- Lies along the top of a row of eight battery cells, presses an insulating tray onto them, carries cables, and is what a hoist lifts the row by.
- Datum: row's middle, level with the end plates' tops; x along, z up. An M5 thread in each end plate at x = ±205.7 mm; plates end at ±212.7.
- Three foam cushions, 12 x 30 mm, push up from below at x = 0 and ±149.4.
- Cell vents, 24 mm across the row and 14 mm along it, at x = ±24.9, ±74.7, ±124.5 and ±174.3. They must blow freely upward.
- Bolt washers reach in to 27 mm from the centreline.
- Standoffs to hold: 7.1 mm shanks at x = -142.9, -93.1 and -43.3; 4.2 mm at 99.6 and 149.4. Thin leads are tied along both sides.
- Row: about 21 kg, lifted vertically by hooks; two may carry everything.
- 6,000 a year.

Lifting, pressing and cable support all fall to one channel of 1.2 mm DC01, laser-cut, bent and, once two plates are spot-welded into it, powder coated. Its edges turn up, because the base must lie flat on the end plates and cushions.

It is 40 mm wide, 7 mm clear of the bolt washers on each side. Eight slots of 28 x 18 mm leave 2 mm all round each vent. The standoff holes lie in the webs between them.

Four ears with 12 mm holes grow out of the side walls, so they need no welding. They stand at x = ±185, only 20.7 mm from the M5 screws, which keeps the bending small. If two hooks carry the row, each takes 21 x 9.81 / 2 = 103 N. Along the bar, the weakest section, at the tie slots, has about 69 mm³, so both walls together see 103 x 20.7 / 69 = 31 MPa.

The base alone is too weak at the M5 screws. Two hooks at opposite corners pull on only one wall at each end, 14.6 mm outside the screw's head, which bends the base with 103 x 14.6 = 1,504 N mm. Between the last vent slot and the bar's end it is 28.7 mm long, so it has at most 28.7 x 1.2² / 6 = 6.9 mm³ and would see 218 MPa, while DC01 may yield from 140 MPa. So a plate of S235 steel, 34 x 24 x 3 mm, is spot-welded onto it under each M5 screw's head, 34 mm across the bar, with its hole 6 mm from the outer edge. It reaches almost to both walls and sees 103 x 17 / 27.8 = 63 MPa at its hole. The base presses up against the plate, so the welds only keep it in place. An M5 x 12 screw still has 12 - 4.2 = 7.8 mm of thread in the end plate.

The walls are 12 mm high. Seven slots of 6 x 2.5 mm in each take cable ties, one between every two cells, so the leads stay off the vents. The length of 424 mm ends just inside the end plates' faces.

The part in FreeCAD (millimetres):

```python
"""Hold down."""

import FreeCAD as App
import Part
from FreeCAD import Vector

CLEAR = {3: 3.4, 4: 4.5, 5: 5.5, 6: 6.6, 8: 9}
CLINCH = {3: (4.2, 6.3, 1.5), 4: (5.4, 7.9, 2), 5: (6.4, 8.7, 2), 6: (8.7, 11, 4)}  # shank, body, height
CLINCH_HOLE = {d: sizes[0] for d, sizes in CLINCH.items()}
SHEET_T = 1.2  # sheet thickness
BEND_R = 1.2
CELLS = 8  # in the row
CELL_T = 47.8
PAD_GAP = 2
LINER_T = 0.5
CELL_PITCH = CELL_T + PAD_GAP
CELL_XS = [(i - (CELLS - 1) / 2) * CELL_PITCH for i in range(CELLS)]
JOINT_XS = [x + CELL_PITCH / 2 for x in CELL_XS[:-1]]
STACK_L = CELLS * CELL_PITCH - PAD_GAP + 2 * LINER_T
PLATE_T = 14
PLATE_X = (STACK_L + PLATE_T) / 2
HOLD_L, HOLD_W, HOLD_H, HOLD_VENT = 424, 40, 12, (28, 18)
HOOK_X, HOOK_Z, HOOK_EAR, HOOK_HOLE = 185, 20, 24, 12  # four ears for the hoist's hooks
SCREW_PLATE, SCREW_PLATE_EDGE = (24, 34, 3), 6  # spot-welded under each M5 screw's head; from its hole to its outer edge
TIE_SLOT, TIE_SLOT_Z = (6, 2.5), 8  # for cable ties
CLIP_ARM = 13
CLIP_POST_D = 7.1
CLIP_XS = [JOINT_XS[i] + CLIP_ARM / 2 for i in (1, 2, 0)]  # red cable, black cable and supply fuse each lie between two vents
SADDLE_XS = JOINT_XS[-2:]  # and so do the sense leads


def rounded_block(width, z, r):
    """Block as long as the bar, from z up to its rim, with its two long bottom edges rounded."""
    block = Part.makeBox(HOLD_L, width, HOLD_H - z, Vector(-HOLD_L / 2, -width / 2, z))
    edges = [e for e in block.Edges if e.Length > HOLD_L - 1 and e.CenterOfMass.z < HOLD_H / 2]
    return block.makeFillet(r, edges)


def ear(x, y):
    """Round-topped ear on the bar's rim, from y to y + SHEET_T."""
    r = HOOK_EAR / 2
    a, b = Vector(x - r, y, HOOK_Z), Vector(x - r, y, HOLD_H)
    c, d = Vector(x + r, y, HOLD_H), Vector(x + r, y, HOOK_Z)
    top = Part.Arc(d, Vector(x, y, HOOK_Z + r), a).toShape()
    wire = Part.Wire([Part.makeLine(a, b), Part.makeLine(b, c), Part.makeLine(c, d), top])
    return Part.Face(wire).extrude(Vector(0, SHEET_T, 0))


def screw_plate(side):
    """Plate on the base under an M5 screw's head, at the end where x has that sign."""
    length, width, t = SCREW_PLATE
    middle = side * (PLATE_X + SCREW_PLATE_EDGE - length / 2)
    return Part.makeBox(length, width, t, Vector(middle - length / 2, -width / 2, SHEET_T))


def slot(length, width, height):
    """Upright slot cutter along x, centred on the origin, with its overall length."""
    r = width / 2
    s = length / 2 - r
    a, b, c, d = Vector(-s, -r, 0), Vector(s, -r, 0), Vector(s, r, 0), Vector(-s, r, 0)
    wire = Part.Wire([
        Part.makeLine(a, b),
        Part.Arc(b, Vector(s + r, 0, 0), c).toShape(),
        Part.makeLine(c, d),
        Part.Arc(d, Vector(-s - r, 0, 0), a).toShape(),
    ])
    return Part.Face(wire).extrude(Vector(0, 0, height))


bar = rounded_block(HOLD_W, 0, BEND_R + SHEET_T).cut(rounded_block(HOLD_W - 2 * SHEET_T, SHEET_T, BEND_R))
ears = [ear(s * HOOK_X, y) for s in (-1, 1) for y in (-HOLD_W / 2, HOLD_W / 2 - SHEET_T)]
screw_plates = [screw_plate(s) for s in (-1, 1)]
bar = bar.multiFuse(ears + screw_plates).removeSplitter()

cutters = []
vent = slot(*HOLD_VENT, SHEET_T).rotated(Vector(0, 0, 0), Vector(0, 0, 1), 90)
for x in CELL_XS:
    cutters.append(vent.translated(Vector(x, 0, 0)))
holes = [(s * PLATE_X, CLEAR[5]) for s in (-1, 1)]
holes += [(x, CLIP_POST_D) for x in CLIP_XS]
holes += [(x, CLINCH_HOLE[3]) for x in SADDLE_XS]
for x, d in holes:
    cutters.append(Part.makeCylinder(d / 2, SHEET_T + SCREW_PLATE[2], Vector(x, 0, 0)))

tie_slot = slot(*TIE_SLOT, HOLD_W).rotated(Vector(0, 0, 0), Vector(1, 0, 0), 90)
for x in JOINT_XS:
    cutters.append(tie_slot.translated(Vector(x, HOLD_W / 2, TIE_SLOT_Z)))
for s in (-1, 1):
    cutters.append(Part.makeCylinder(HOOK_HOLE / 2, HOLD_W, Vector(s * HOOK_X, -HOLD_W / 2, HOOK_Z), Vector(0, 1, 0)))

result = bar.cut(cutters).removeSplitter()
Part.show(result)
```
